- Carries torque between a layshaft and a ball screw's gear in the leg drive of a pipe crawler.
- Mating gear: 48 teeth, module 0.7, 20° pressure angle, axis 25.9 mm away. Its teeth lie 7.6 to 12.6 mm from the face of the layshaft's bearing.
- Layshaft: 7.97 mm, and may be machined to suit.
- Bearing: inner ring 10.3 mm outside, outer ring 13.7 mm inside. The pinion may stand on the inner ring only.
- Torque: 0.45 N m at 35 rpm; 1 N m at standstill when the wheels meet a weld.
- It must come off for service.
- 50 a year, greased, in dry air.

The centre distance sets the teeth: 2 × 25.9 / 0.7 - 48 = 26. At 1 N m the tooth force is 1000 / 9.1 = 110 N. On a 5 mm face that bends the teeth with about 90 MPa, which brass bears, and brass turns, hobs and taps easily.

The toothed part is 6 mm wide, so it covers the whole mating face. Beside it a 14 mm hub, 6.6 mm long, has room for an M3 set screw with a 5.5 mm head. That head stays about 1.5 mm clear of the passing gear. The screw bears on a flat milled on the shaft, so the torque doesn't rest on friction, and it can be loosened for service.

The hub's end has a 0.5 mm chamfer. Its face is then 13 mm across and can't touch the bearing's outer ring.

The part in build123d (millimetres):

```python
"""Pinion."""

from math import acos, cos, degrees, pi, radians, sin, tan
from build123d import *

TAP_M3 = 3
SHAFT_D = 8
LEAD_IN = 0.3
MODULE = 0.7
PINION_TEETH = 26
BACKLASH = 0.05
PINION_HUB_L, PINION_FACE = 6.6, 6
GEAR_HUB_D = 14
PINION_L = PINION_HUB_L + PINION_FACE
PINION_SCREW = PINION_HUB_L / 2
UP = (Align.CENTER, Align.CENTER, Align.MIN)
DOWN = (Align.CENTER, Align.CENTER, Align.MAX)


def polar(r, angle):
    return r * cos(radians(angle)), r * sin(radians(angle))


def section(*points):
    """Half section of a round piece, as (radius, z)."""
    with BuildSketch(Plane.XZ) as half:
        Polygon(*points, align=None)
    return half.sketch


def drill(d, spots, z0, z1):
    with Locations(*[(x, y, z0) for x, y in spots]):
        Cylinder(d / 2, z1 - z0, align=UP, mode=Mode.SUBTRACT)


def countersink(d, spots, z, way):
    """Lead-in of holes that open at z toward way (1 or -1)."""
    with Locations(*[Location((x, y, z), (0 if way > 0 else 180, 0, 0)) for x, y in spots]):
        Cone(d / 2 - LEAD_IN, d / 2 + LEAD_IN, 2 * LEAD_IN, align=DOWN, mode=Mode.SUBTRACT)


def set_screw_hole(z, turn=0):
    with Locations(Rot(0, 0, turn) * Location((0, 0, z), (0, 90, 0))):
        Cylinder(TAP_M3 / 2, GEAR_HUB_D, align=UP, mode=Mode.SUBTRACT)


def half_tooth(r, pitch_r, thickness):
    """Half the angle, in degrees, of a 20 degree involute tooth at radius r."""
    base = pitch_r * cos(radians(20))
    involute = lambda x: tan(acos(base / max(x, base))) - acos(base / max(x, base))
    return degrees(thickness / 2 / pitch_r + involute(pitch_r) - involute(r))


def spur_teeth(teeth, z):
    pitch_r = MODULE * teeth / 2
    root, tip = pitch_r - 1.25 * MODULE, pitch_r + MODULE
    low = max(root, pitch_r * cos(radians(20)))
    flank = [(r, half_tooth(r, pitch_r, pi * MODULE / 2 - BACKLASH)) for r in (low, (low + tip) / 2, tip)]
    foot, top, step = flank[0][1], flank[2][1], 360 / teeth
    with BuildSketch(Plane.XY.offset(z)) as wheel:
        with BuildLine():
            for a in (k * step for k in range(teeth)):
                for side in (-1, 1):
                    ThreePointArc(*[polar(r, a + side * h) for r, h in flank])
                    if low > root:
                        Line(polar(root, a + side * foot), polar(low, a + side * foot))
                ThreePointArc(polar(tip, a - top), polar(tip, a), polar(tip, a + top))
                ThreePointArc(polar(root, a + foot), polar(root, a + step / 2), polar(root, a + step - foot))
        make_face()
    return wheel.sketch


HUB_CHAMFER = 0.5  # the pinion's hub touches only the bearing's inner ring


def gear_hub(length):
    r = GEAR_HUB_D / 2
    return section((0, 0), (r - HUB_CHAMFER, 0), (r, HUB_CHAMFER), (r, length), (0, length))


with BuildPart() as pinion:
    revolve(gear_hub(PINION_HUB_L), Axis.Z)
    extrude(spur_teeth(PINION_TEETH, PINION_HUB_L), PINION_FACE, dir=(0, 0, 1))
    drill(SHAFT_D, [(0, 0)], 0, PINION_L)
    countersink(SHAFT_D, [(0, 0)], 0, -1)
    set_screw_hole(PINION_SCREW)

result = pinion.part
```
